- Carries the 15 kg control box of a robot cell, low down between two cabinet legs.
- Datum: middle of the outer top edge of a 40 mm wide, 60 mm high steel rail; x along the rail, y inward.
- The rail has two M6 threads in its top, at x = ±235, y = 18.
- The box stands on two feet with 7 mm holes at x = -86.5 and 209.5, y = 56 and 100. Its screws go in from above, and nobody can hold a nut below.
- The box's centre of mass hangs outside the rail, at y = -56.
- The legs leave 639 mm of clear width, centred on x = 0.
- Indoors, dusty.
- 40 a year.

The box hangs outward, so it tries to lift the shelf's inner end. Its whole moment about the rail's threads is 147 N × 74 mm = 10.9 N m. Spread over a 550 mm wide plate of 4 mm that would be only 8 MPa, but just two screws hold it. The nearer one takes 63% of the moment, 6.9 N m. If only 50 mm of plate round its 7 mm hole carries that, it is 60 MPa, a quarter of S235's yield, so a flat plate needs no folds.

The plate is 150 mm deep, which takes the box's inner screws at y = 100 with room to spare. Two 7 mm holes match the rail. Levering on the rail's edge, the box pulls the nearer of those screws with about 300 N.

Four 8.7 mm holes take pressed-in M6 nuts, so the box is bolted from above. There are also two 45 mm holes near the middle. Everything is cut in one laser pass from S235, then painted.

The part in CadQuery (millimetres):

```python
"""Shelf. The origin is the middle of its underside, 76 mm inward (y) of the brief's datum."""

import cadquery as cq

DEPTH = 1025
MID_X = DEPTH / 2
TUBE = 40
SHELF = (550, 150, 4)
CLINCH_HOLE = 8.7
BOX_AT = (574, -150, 241)
BOX_LEG_X = 130

BOX_BOLTS = [(BOX_AT[0] + side * (BOX_LEG_X + 18), y) for side in (-1, 1) for y in (96, 140)]
SHELF_BOLTS = [(MID_X + side * 235, TUBE + 18) for side in (-1, 1)]

shelf = (
    cq.Workplane("XY")
    .box(*SHELF, centered=(True, True, False))
    .faces(">Z")
    .workplane(origin=(-MID_X, -TUBE - 1 - SHELF[1] / 2, 0))
    .pushPoints(SHELF_BOLTS)
    .hole(7)
    .pushPoints(BOX_BOLTS)
    .hole(CLINCH_HOLE)
    .faces(">Z")
    .workplane(origin=(0, 0, 0))
    .pushPoints([(-15, 0), (75, 0)])
    .hole(45)
)

result = shelf
```
